- Closes the front and the rear of a sheet housing on a truck's tower, and ties the housing down to its floor plate. The same piece serves both ends: 400 a year.
- Datum: the floor plate's top face and the middle of the housing.
- The housing's side walls are 236 mm apart inside and flat up to 105 mm, where the roof's bend begins; the roof's underside is at 118 mm. Their edges stand 90 mm from the middle up to a height of 46 mm, then lean inward by 16 mm at 120 mm.
- The floor has 4.5 mm holes for M4, 76 mm from the middle and 102 mm to each side. Screws come from below; inside can't be reached once the housing is on.
- At the rear, two lamp screws stand 2.2 mm above the floor, heads 7.6 mm across, 75 mm from the middle and 22 mm to each side.

The piece has to follow the walls' edges and give the floor screws something to grip. One strip of 2 mm DC01 with two bends does both: a 26 mm foot lies on the floor, the face rises to 46 mm, then leans inward with the walls. It is 236 mm wide and welded between them.

The foot carries M4 clinch nuts in 5.4 mm holes, since no one can hold a nut inside. Two 11 mm holes clear the lamp's screw heads, so the foot lies flat; at the front they stay empty, which saves a second part number.

The face ends at 103 mm, just below the start of the roof's bend, so its edges stay straight. The gap left under the roof lets warm air out.

CAD program (FreeCAD, mm):

```python
"""Head end."""

import math
import FreeCAD as App
import Part
from FreeCAD import Vector

CLEAR = {3: 3.4, 4: 4.5, 5: 5.5, 6: 6.6, 8: 9, 10: 11, 12: 13.5, 16: 17.5, 20: 22}
CLINCH = {3: (4.2, 6.3, 1.5), 4: (5.4, 7.9, 2), 5: (6.4, 8.7, 2)}  # self-clinching nuts: hole, body, height
SIDES = (-1, 1)
CAB_X = 909
CAB = (180, 240, 120)
CAB_T = 2
CAB_R = 13
CAB_KNEE = 46
CAB_TAPER = 16
CAB_SCREWS = (152, 204)
SPOT_X = 984
SPOT_SCREW_Y = 22

length, rise = CAB[0] / 2, CAB[2] - CAB_R - CAB_T - CAB_KNEE - 2
width = CAB[1] - 2 * CAB_T
lean = math.atan2(CAB_TAPER, CAB[2] - CAB_KNEE)

# The section of the bent sheet, with sharp corners
outer = [
    Vector(length - 26, 0, 0),
    Vector(length, 0, 0),
    Vector(length, 0, CAB_KNEE),
    Vector(length - rise * math.tan(lean), 0, CAB_KNEE + rise),
]
inner = [
    outer[0] + Vector(0, 0, CAB_T),
    outer[1] + Vector(-CAB_T, 0, CAB_T),
    outer[2] + Vector(-CAB_T, 0, -CAB_T * math.tan(lean / 2)),
    outer[3] + Vector(-CAB_T * math.cos(lean), 0, -CAB_T * math.sin(lean)),
]
section = Part.Face(Part.makePolygon(outer + inner[::-1] + outer[:1]))
sheet = section.translated(Vector(0, -width / 2, 0)).extrude(Vector(0, width, 0))

# The bends: the middle of each edge lies on a corner of the section
for corners, radius in ((outer[1:3], 2 * CAB_T), (inner[1:3], CAB_T)):
    edges = [e for e in sheet.Edges if any(e.CenterOfMass.distanceToPoint(c) < 0.01 for c in corners)]
    sheet = sheet.makeFillet(radius, edges)

holes = []
for s in SIDES:
    holes.append(Part.makeCylinder(CLINCH[4][0] / 2, 3 * CAB_T, Vector(CAB_SCREWS[0] / 2, s * CAB_SCREWS[1] / 2, -CAB_T)))
    holes.append(Part.makeCylinder(CLEAR[10] / 2, 3 * CAB_T, Vector(SPOT_X - CAB_X, s * SPOT_SCREW_Y, -CAB_T)))  # clears the heads of the spotlight's screws

result = sheet.cut(holes)
Part.show(result)
```
